For the outside of the android's left thigh we want a large blue armour plate round a circular ornament.

Datum: the point on the leg's axis 8 mm up from the ankle; x outward, y back, z up the leg. The thigh is lofted through ellipses:

| z | x | y |
|---|---|---|
| 580 | −66 to 57 | −80 to 67 |
| 700 | −74 to 72 | −91 to 85 |
| 780 | −74 to 67 | −95 to 83 |
| 870 | −68 to 44 | −84 to 68 |

It has bosses for 2.2 mm tapping screws at (z, bearing from the front) 640, 70°; 700, 125°; 745, 50°; 794, 47°. A bearing b is the ellipse's parameter, not a true angle: from the ellipse's middle, the point lies half the width × sin b outward and half the depth × cos b forward. The ornament is a ring 90 mm across, on an axis along x at y −10, z 800. A small latch sits on the plate with two 2.5 mm pegs at 690 and 706, 56°.

The pelvis, with its clearance, takes everything above z = 826 + 0.13x − 0.18y. Visitors will touch the plate. It must come off for service. 40 a year.

This is a shallow double-curved shell, about 250 mm high, needed 40 times a year. Sintered PA12 gives the curve without a tool, and paint gives the blue.

It lies on the thigh with 0.15 mm between them and is 2.35 mm thick, so the thigh backs it when someone leans on it. Service rules out glue, so it takes four small screws in counterbored holes. The hole at 745, 50° settles the front edge, which runs straight from y −78 at z 790 to y −58 at z 680. An edge drawn in to y −60 at z 735 would leave the hole's axis 0.2 mm outside the outline at the outer face, so it would be open at the side and only three screws would hold. The straight edge leaves 4.2 mm of plate in front of the counterbore, and the boss in the thigh stays where it is.

The ring's hole is 90.3 mm, a glue gap's room all round. The pelvis limit crosses that hole, so the plate is not a closed frame but a horseshoe, open at the top. Below, it narrows to an end at z 590.

Towards the front the thigh turns away, and the outline would cut the plate to a feather edge. I stop it square at x = 17, which leaves a blunt corner that can be painted and won't chip. A raised field, 6 mm off the thigh, and a few fine grooves break up the surface. The counterbore at 700, 125° goes down through this field and would break out of a rear face at y 52 by 0.5 mm; I put that face at y 55, which leaves a wall of over 2 mm. Two 3.1 mm holes take the latch's pegs.

CAD program (CadQuery, mm):

```python
"""Left hip plate."""

import math
import cadquery as cq

ANKLE = (195, 43, 142)
LEG_SLANT = (4.6, -14.5)  # forward, toward +x: her weight is on the right leg
WAIST_AT = (-89, -24)
PELVIS_YAW, PELVIS_DROP = -15, 7
BOND = 0.15
LEG = ((10, -22, 26, -22, 24, 2.2, 0), (100, -22, 29, -23, 31, 2.1, 0), (180, -28, 44, -26, 54, 2, 0.04), (260, -37, 52, -31, 71, 2, 0.06), (330, -42, 42, -37, 63, 2, 0.04),
       (400, -52, 34, -46, 48, 2.1, 0), (480, -62, 41, -62, 54, 2, 0), (580, -66, 57, -80, 67, 2, 0), (700, -74, 72, -91, 85, 2, 0), (780, -74, 67, -95, 83, 2, 0), (870, -68, 44, -84, 68, 2, 0))
AROUND, ALONG = 16, 22


def stations(rows):
    """How far along the outline each row lies, and the slopes of a curve through the rows that never overshoots them."""
    steps = [math.hypot(b[0] - a[0], max(abs(v - u) for u, v in zip(a[1:5], b[1:5]))) for a, b in zip(rows, rows[1:])]
    rates = [[(v - u) / h for u, v in zip(a, b)] for a, b, h in zip(rows, rows[1:], steps)]
    slopes = [rates[0], *([2 * p * q / (p + q) if p * q > 0 else 0 for p, q in zip(a, b)] for a, b in zip(rates, rates[1:])), rates[-1]]
    return [sum(steps[:k]) for k in range(len(rows))], slopes


RUN, SLOPES = stations(LEG)


def row_at(share):
    k = max((i for i in range(len(LEG) - 1) if RUN[i] <= share * RUN[-1]), default=0)
    h = RUN[k + 1] - RUN[k]
    t = (share * RUN[-1] - RUN[k]) / h
    return [(1 + 2 * t) * (1 - t) ** 2 * a + t * (1 - t) ** 2 * h * p + t * t * (3 - 2 * t) * b + t * t * (t - 1) * h * q for a, b, p, q in zip(LEG[k], LEG[k + 1], SLOPES[k], SLOPES[k + 1])]


def point(share, bearing):
    """The bearing is 0 in front, 90 on the outer side and 180 behind."""
    z, x0, x1, y0, y1, full, egg = row_at(share)
    u, v = math.sin(math.radians(bearing)), -math.cos(math.radians(bearing))
    r = (abs(u) ** full + abs(v) ** full) ** (-1 / full)
    return cq.Vector((x0 + x1) / 2 + (x1 - x0) / 2 * r * u * (1 + egg * r * v), (y0 + y1) / 2 + (y1 - y0) / 2 * r * v, z)


def normal(share, bearing):
    round_it = point(share, bearing + 1) - point(share, bearing - 1)
    up_it = point(share + 0.01, bearing) - point(share - 0.01, bearing)
    return round_it.cross(up_it).normalized()


def leg_solid(grow):
    """The body inside the surface, grown or shrunk by a wall."""
    sections = []
    bearings = [360 * k / AROUND - 180 for k in [*range(1, AROUND), 0]]
    for i in range(ALONG):
        share = i / (ALONG - 1)
        points = [point(share, b) + normal(share, b) * grow for b in bearings]
        if i in (0, ALONG - 1):
            level = sum(p.z for p in points) / AROUND
            points = [cq.Vector(p.x, p.y, level) for p in points]
        edge = cq.Edge.makeSpline(points, periodic=True, parameters=list(range(AROUND + 1)))
        sections.append(cq.Wire.assembleEdges([edge]))
    return cq.Workplane(obj=cq.Solid.makeLoft(sections))


def spot(z, bearing, grow=0):
    """A place on the surface, with its z pointing out."""
    low, high = 0, 1
    for _ in range(20):
        share = (low + high) / 2
        low, high = (share, high) if row_at(share)[0] < z else (low, share)
    out = normal(share, bearing)
    return cq.Plane(origin=point(share, bearing) + out * grow, normal=out)


FAR = 200


def profile(outline, x0=-FAR, x1=FAR):
    """A prism along x through an outline of (y, z)."""
    return cq.Workplane("YZ", origin=(x0, 0, 0)).polyline(outline).close().extrude(x1 - x0)


SMALL_CLEAR = 2.5
SMALL_SEAT = 1.3
PEG_D = 2.5
LINE_W = 1
LINE_DEEP = 0.6
PEG_PLAY = 0.3
THIGH_LATCH_PEGS = ((690, 56), (706, 56))


def ribbon(line):
    points = [cq.Vector(*p, 0) for p in line]
    across = [cq.Vector(0, 0, 1).cross(b - a).normalized() * (LINE_W / 2) for a, b in zip(points[:1] + points, points[1:] + points[-1:])]
    left = [p + n for p, n in zip(points, across)]
    right = [p - n for p, n in zip(points, across)]
    return [(p.x, p.y) for p in left + right[::-1]]


LEG_LIFT = 8
HIP_PLATE = [(-90, 880), (-78, 790), (-58, 680), (-48, 640), (-15, 590), (42, 606), (62, 680), (64, 790), (56, 880)]  # the front edge runs straight past the screw at 745
HIP_PLATE_TIP = 17  # x of its blunt front corner
HIP_RISE = 2.5
HIP_WINDOW = (-10, 800, 58, 90)  # y, z, window, ring
HIP_LINES = ([(-57, 786), (-71, 780)], [(-45, 767), (-65, 758)], [(-54, 672), (-24, 700), (-24, 754)])
HIP_SPOTS = ((794, 47), (745, 50), (640, 70), (700, 125))  # screws: z, bearing
GROIN = [(16, 860), (50, 922), (82, 960), (150, 998)]


def turn(axis, angle):
    return cq.Location((0, 0, 0), axis, angle)


PELVIS_TILT = cq.Location((-14, 0, 960)) * turn((0, 1, 0), PELVIS_DROP) * cq.Location((0, 0, -960))
LEG_PLACE = cq.Location(ANKLE) * turn((1, 0, 0), LEG_SLANT[0]) * turn((0, 1, 0), LEG_SLANT[1]) * cq.Location((0, 0, LEG_LIFT))


def groin_room():
    """The room that the pelvis takes from the top of a thigh."""
    half = [(x + 3, z - 4) for x, z in [(16, 836), *GROIN]] + [(FAR, 1000), (FAR, 1100)]
    outline = half + [(-x, z) for x, z in reversed(half)]
    room = cq.Workplane("XZ").polyline(outline).close().extrude(FAR, both=True)
    place = LEG_PLACE.inverse * cq.Location((*WAIST_AT, 0)) * turn((0, 0, 1), PELVIS_YAW) * PELVIS_TILT
    return cq.Workplane(obj=room.val().moved(place))


def hip_plate():
    plate = leg_solid(HIP_RISE).intersect(profile(HIP_PLATE, HIP_PLATE_TIP, FAR))
    ridge = profile([(24, 668), (55, 676), (55, 716), (30, 708)], 8, FAR)
    plate = plate.union(leg_solid(6).intersect(ridge)).cut(leg_solid(BOND))

    # sunk screw holes
    for z, bearing in HIP_SPOTS:
        seat = cq.Workplane(spot(z, bearing))
        plate = plate.cut(seat.workplane(offset=-1).circle(SMALL_CLEAR / 2).extrude(12))
        plate = plate.cut(seat.workplane(offset=SMALL_SEAT).circle(2.4).extrude(12 - SMALL_SEAT))

    window = cq.Workplane("YZ", origin=(10, *HIP_WINDOW[:2])).circle(HIP_WINDOW[3] / 2 + BOND).extrude(FAR - 10)
    plate = plate.cut(window)

    # panel lines
    floor = leg_solid(HIP_RISE - LINE_DEEP)
    for line in HIP_LINES:
        plate = plate.cut(profile(ribbon(line), 0, FAR).cut(floor))

    # peg holes of the thigh latch
    for z, bearing in THIGH_LATCH_PEGS:
        seat = cq.Workplane("YZ", origin=spot(z, bearing, 2.5).origin.toTuple())
        plate = plate.cut(seat.workplane(offset=-7).circle(PEG_D / 2 + PEG_PLAY).extrude(12))
    return plate


result = hip_plate().cut(groin_room())
```
